The controls of a benchtop instrument sit on a deck that is wired outside and then lowered into the cabinet. A support on each side wall carries it. Both supports should be the same part.

- The walls are 521 mm apart inside. The deck is only 450 mm wide, because it comes down through a 460 mm opening, so its edge ends 35.5 mm from the wall.
- Deck screws: M4 from above, 45.5 mm from the wall, 130 mm before and behind the deck's middle.
- The deck's front and rear edges are turned down 20 mm, 321 mm apart inside.
- On one wall a fan's frame begins 23.5 mm below the deck's underside.
- Load: deck, controls and a valve hung from it, about 6 kg, so 30 N on each support.
- No access from below once the deck is in.

The cabinet is built 200 times a year, which makes 400 supports.

What matters here is reach: the screws lie 45.5 mm from the wall. I fold an angle from 2 mm DC01 with a level leg of 55 mm, which leaves 9.5 mm beyond the screws' centres. The leg that is welded to the wall is 22 mm high and so clears the fan's frame by 1.5 mm.

The length of 300 mm fits between the deck's turned-down edges with about 10 mm to spare at each end, and takes in both screws. Bending at the wall is small: 30 N x 45.5 mm over 300 x 2²/6 = 200 mm³ gives 7 MPa.

Nobody can hold a nut under the deck, so the two 5.4 mm holes take M4 press nuts. They lie symmetrically about the middle of the length. The same piece, turned end for end, therefore fits the opposite wall. Laser and press brake suit 400 a year without tools of their own, and the part is powder-coated with the cabinet.

The part in build123d (millimetres):

```python
"""Deck ledge."""

from build123d import *

CAB_W = 524
SKIN_T = 1.5
FRAME_T = 2
WALL_X = CAB_W / 2 - SKIN_T
LEDGE_L, LEDGE_W, LEDGE_LEG, DECK_SCREW_X, DECK_SCREW_Y = 300, 55, 22, 215, 130
CLINCH = {3: (4.2, 6.3, 1.5), 4: (5.4, 7.9, 2), 5: (6.4, 8.7, 2), 6: (8.7, 11, 4)}  # hole, body, height
CUT = Mode.SUBTRACT
BELOW = (Align.CENTER, Align.CENTER, Align.MAX)


def outline(points, plane=Plane.XY):
    """A polygon; a third number rounds that corner."""
    with BuildSketch(plane) as sketch:
        Polygon(*[p[:2] for p in points], align=None)
        for x, y, radius in (p for p in points if len(p) == 3):
            fillet(sketch.vertices().sort_by_distance((x, y, 0))[0], radius)
    return sketch.sketch


def folded(points, t, plane=Plane.XY, r=None):
    """Section of bent sheet: one face runs through the points, the metal lies to their left, the inside radius is r or t."""
    r, line = r or t, [Vector(p) for p in points]
    lefts = [(b - a).normalized().rotate(Axis.Z, 90) for a, b in zip(line, line[1:])]
    near, far = [points[0]], [tuple(line[0] + lefts[0] * t)[:2]]
    for corner, a, b in zip(line[1:], lefts, lefts[1:]):
        other, turns_left = corner + (a + b) * (t / (1 + a.dot(b))), a.cross(b).Z > 0
        near.append((corner.X, corner.Y, r + t if turns_left else r))
        far.append((other.X, other.Y, r if turns_left else r + t))
    return outline([*near, points[-1], tuple(line[-1] + lefts[-1] * t)[:2], *far[::-1]], plane)


def bore(places, d, depth):
    """Flat-bottomed holes, each down from its place."""
    with Locations(*places):
        Cylinder(d / 2, depth, align=BELOW, mode=CUT)


def grid(frame, x_pitch, y_pitch, x_count, y_count):
    return [frame * place for place in GridLocations(x_pitch, y_pitch, x_count, y_count).local_locations]


with BuildPart() as part:
    extrude(folded([(0, -LEDGE_LEG), (0, 0), (-LEDGE_W, 0)], FRAME_T, Plane.XZ), LEDGE_L / 2, both=True)
    bore(grid(Pos(DECK_SCREW_X - WALL_X, 0), 0, 2 * DECK_SCREW_Y, 1, 2), CLINCH[4][0], FRAME_T)

result = part.part
```
